In the chassis of a driverless warehouse vehicle, this post holds an upper crossmember above a lower rail, near a corner of a drive unit. Heights are from the floor: the rail, a 60 × 40 × 3 mm steel tube on edge, has its 40 mm wide top at 230 mm, and the crossmember, the same tube lying flat and 60 mm wide, crosses over it at right angles with its underside at 418 mm; a cable channel's wall stands 20 mm outboard of the rail's centre line. Each post takes about 1.5 kN along its length and 0.23 kN sideways, indoors and dry, and 1,600 are needed a year.

The load is small, so the joints decide the shape. I use a 188 mm length of the tube that the neighbours are made of, sawn square at both ends and welded in. Its 40 mm side lies across the rail and its 60 mm side along it, so it is flush with the rail's flanks and with the crossmember's edges, and it just touches the cable channel.

The section has about 546 mm², so 1500/546 = 2.7 MPa along the post. Held at both ends, it bends with 230 N × 94 mm = 22 N m, which adds about 3 MPa. A smaller tube would carry this, but it would be one more size to stock. S235 welds without preheating. The post has no holes, so the saw is the only machine it needs before welding.

CAD program (FreeCAD, mm):

```python
"""Upright. z = 0 is its lower end, on the rail's top, 230 mm above the floor; x runs across the rail and y along it."""

import FreeCAD as App
import Part
from FreeCAD import Vector

Z_DECK = 458
TUBE_H, TUBE_W, TUBE_WALL, TUBE_R = 60, 40, 3, 5
Z_LOW = 170
Z_SHELF, Z_UPPER = Z_LOW + TUBE_H, Z_DECK - TUBE_W


def rounded_bar(w, h, r, length):
    bar = Part.makeBox(w, h, length, Vector(-w / 2, -h / 2, 0))
    corners = [e for e in bar.Edges if abs(e.CenterOfMass.z - length / 2) < 1e-6]
    return bar.makeFillet(r, corners)


def make_upright():
    length = Z_UPPER - Z_SHELF
    outer = rounded_bar(TUBE_W, TUBE_H, TUBE_R, length)
    inner = rounded_bar(TUBE_W - 2 * TUBE_WALL, TUBE_H - 2 * TUBE_WALL, TUBE_R - TUBE_WALL, length)
    return outer.cut(inner)


result = make_upright()
Part.show(result)
```
